- This part ends the base rotation of a robot arm, in both directions.
- It stands upright in an iron pedestal, 152 mm from the axis of rotation. The socket is 20 mm H7 and 34 mm deep; its mouth is the datum.
- An M6 thread enters the socket from the side, 20 mm below the mouth.
- A steel nose with a rubber cap swings against it. The nose spans 32 to 50 mm above the mouth, the cap 30 to 52 mm.
- Drive torque at the stop: up to 780 N m, many times, without lasting bend.
- Runaway: 170 J, once. The pedestal must survive; this part may be spoiled, but must not snap.
- Workshop air, dust. 300 a year, plus spares.

Two loads decide this pin. Under drive torque it sees 780 / 0.152 = 5.1 kN at 41 mm above the socket, or 210 N m. At 20 mm diameter that is 268 MPa, and S355 yields at about 345.

In a runaway it should bend, so the steel is left soft. It yields right through at about 20³/6 × 345 / 41 = 11.2 kN, and 170 J then takes about 15 mm of travel, some 6° of rotation. This is to be tested.

The pin is turned from bar, 88 mm long: 34 in the socket and 54 free, which covers the whole cap. It is plain, 19.96 mm across, so a set screw in the side thread holds it and a bent one can be replaced. Both ends have 1 mm chamfers, and the surface is blackened.

The model, in build123d:

```python
"""J1 stop."""

import math
from build123d import *

PLAY = 0.04
STOP_PIN_D = 20
STOP_PIN_SUNK = 34
STOP_PIN_FREE = 54


def polygon(points, at=Plane.XY):
    return at * Face(Wire.make_polygon([Vector(*p) for p in points]))


def chamfered(profile):
    """The corners (r, z) of a turned section; a third number is a chamfer at that corner."""
    points = []
    for k, (r, z, *size) in enumerate(profile):
        for other in (profile[k - 1], profile[(k + 1) % len(profile)]) if size else ():
            share = size[0] / math.dist((r, z), other[:2])
            points.append((r + (other[0] - r) * share, z + (other[1] - z) * share))
        points += [] if size else [(r, z)]
    return points


def half_section(profile):
    return polygon(chamfered(profile), Plane.XZ)


def machine(features):
    """Takes the features out of the part that is being built."""
    add([solid for feature in features for solid in feature.solids()], mode=Mode.SUBTRACT)


def pilot(d):
    return (d - PLAY * (2 if d > 160 else 1)) / 2


STOP_PIN = [(0, -STOP_PIN_SUNK), (pilot(STOP_PIN_D), -STOP_PIN_SUNK, 1), (pilot(STOP_PIN_D), STOP_PIN_FREE, 1), (0, STOP_PIN_FREE)]
section = STOP_PIN
features = ()

with BuildPart() as part:
    revolve(half_section(section), Axis.Z)
    if features:
        machine(features)

result = part.part
```
